If an electric rod cylinder overruns, something soft has to meet its moving parts at either end. In front, a 28 mm nose round an 18 mm rod arrives at a flat recess 29 mm across and 5 mm deep, with a 21 mm bore in its floor, chamfered to 22 mm; metal would meet metal if the nose sank more than 2 mm into the stop. At the rear, a ball nut 25.5 mm across arrives at a steel ring in a recess 29 mm across and 1 mm deep, with a 12 mm screw through the middle. Four 3 mm pin holes open in the steel ring's face, on a 21 mm circle. The push can reach 1,029 N, at creeping speed only. Grease is present. One design should serve both ends: 1,000 a year.

A flat ring does both jobs, so it is die cut from 3 mm nitrile sheet, which stands the grease. It is bonded in place.

The outside is 28.6 mm, for an easy fit in the 29 mm recesses. The hole is 20 mm, 1 mm clear of the rod all round, and it passes the screw with plenty to spare. In front, 3 mm of rubber in a 5 mm recess lets the nose enter the rim before it lands. The bore in the floor leaves the rubber's inner 1 mm unsupported, but over 190 mm² still carry the push. The rear is the harder case: with its edge chamfered, the nut covers only about 24.5 mm, or some 157 mm² of rubber, and the pin holes behind it take away about 20 mm² of support, so 1,029 N rests on some 137 mm², or 7.5 MPa. That is a lot for rubber, and I accept it only for rare, slow contact; how far it squashes is to be tested.

The part in build123d (millimetres):

```python
"""Buffer 32."""

from functools import cache
from build123d import *

FINE = 1.0  # pitch of the fine threads inside
CAP_L = 26
PILOT_PLAY = 0.1
SPIGOT_L = 4
GASKET_GAP = 0.8
LAND_W = 1.5
WIPER_L, WIPER_SUNK, WIPER_LAND = 5, 0.5, 2
BUSH_WALL = 1.5
BUFFER_T, BUFFER_RECESS, BUFFER_GIVE = 3, 1, 2
ROD_WALL = 2.5
ROD_SEAT_L = 13
COLLAR_L = 2
NECK_L = 5.5
STUD_RELIEF = 2.5
MAGNET_WALL = 4
RING_L = 8


class CylinderSize:
    """What follows from a size's table. Stations count from the front cap's mounting face, rod drawn in as delivered."""

    def __init_subclass__(c):
        c.corner_r = (c.width - c.bolts) / 2
        c.length = c.dead_length + c.stroke
        c.barrel_z = CAP_L + GASKET_GAP
        c.land_d = c.bore + 2 * LAND_W
        c.barrel_l = c.length - 2 * c.barrel_z
        c.ring_z = c.length - CAP_L - SPIGOT_L + BUFFER_RECESS
        c.ring_thread = c.bearing_d + 2
        c.ring_pins = c.bearing_d - 5
        c.bearing_z = c.ring_z + RING_L
        c.rear_stop = c.nose_l - c.rod_out  # on the rear buffer the rod's tube ends flush with the nose, still in its wiper
        c.stroke_start = c.rear_stop + c.overtravel
        c.front_stop = c.stroke_start + c.stroke + c.overtravel
        c.nut_z = c.ring_z - BUFFER_T + c.rear_stop - c.nut_l
        c.carrier_z = c.nut_z - c.carrier_l
        c.buffer_z = c.carrier_z - c.front_stop - BUFFER_T
        c.carrier_nose_l = CAP_L + SPIGOT_L - c.buffer_z - BUFFER_T + BUFFER_GIVE
        c.carrier_d = c.bore - 1
        c.magnet_bore = c.carrier_d - 2 * MAGNET_WALL
        c.rod_bore = c.rod_d - 2 * ROD_WALL
        c.rod_l = c.rod_out + c.carrier_z + ROD_SEAT_L
        c.stud_thread = c.rod_bore + FINE
        c.stud_l = STUD_RELIEF + c.stud_thread
        c.rod_tap_l = c.stud_l + 2 * FINE
        c.bush_d = c.rod_d + 2 * BUSH_WALL
        c.bush_z = WIPER_SUNK + WIPER_L + WIPER_LAND - c.nose_l
        c.end_l = COLLAR_L + NECK_L + c.end_thread_l


class Size32(CylinderSize):
    name, width, stroke, dead_length = "32", 46.5, 100, 125
    bolts, pilot_d, end_thread, end_thread_l = 32.5, 30, 10, 22  # ISO 15552
    nose_d, nose_l, rod_d, rod_out, wiper_d = 29.4, 20, 18, 25, 25
    neck_d, neck_af, jam_af, jam_t, jam_back = 12, 10, 17, 6, 5
    bore, screw_d, lead, ball_d, carrier_l = 32, 12, 5, 2, 27
    nut_d, nut_l, nose_thread, nose_pitch, nut_nose_l = 25.5, 28, 20, 1.0, 9
    journal_d, bearing_d, bearing_w, spacer_d, shoulder_d = 10, 26, 12, 14, 22
    stub_d, stub_out, stub_key, rear_pilot_play = 8, 25, 4, PILOT_PLAY
    overtravel = 5  # at each end; from 250 mm/s, 2 ms of delay and braking at 25 m/s2 take 1.75
    void_l, void_w, void_at = 8, 3, (5, 19.5)


def buffer_outline(c):
    with BuildSketch() as outline:
        Circle((c.ring_thread + 0.6) / 2)
        Circle(c.rod_d / 2 + 1, mode=Mode.SUBTRACT)
    return outline.sketch


@cache
def make_buffer(c):
    with BuildPart() as buffer:
        extrude(buffer_outline(c), BUFFER_T)
    return buffer.part


result = make_buffer(Size32)
```
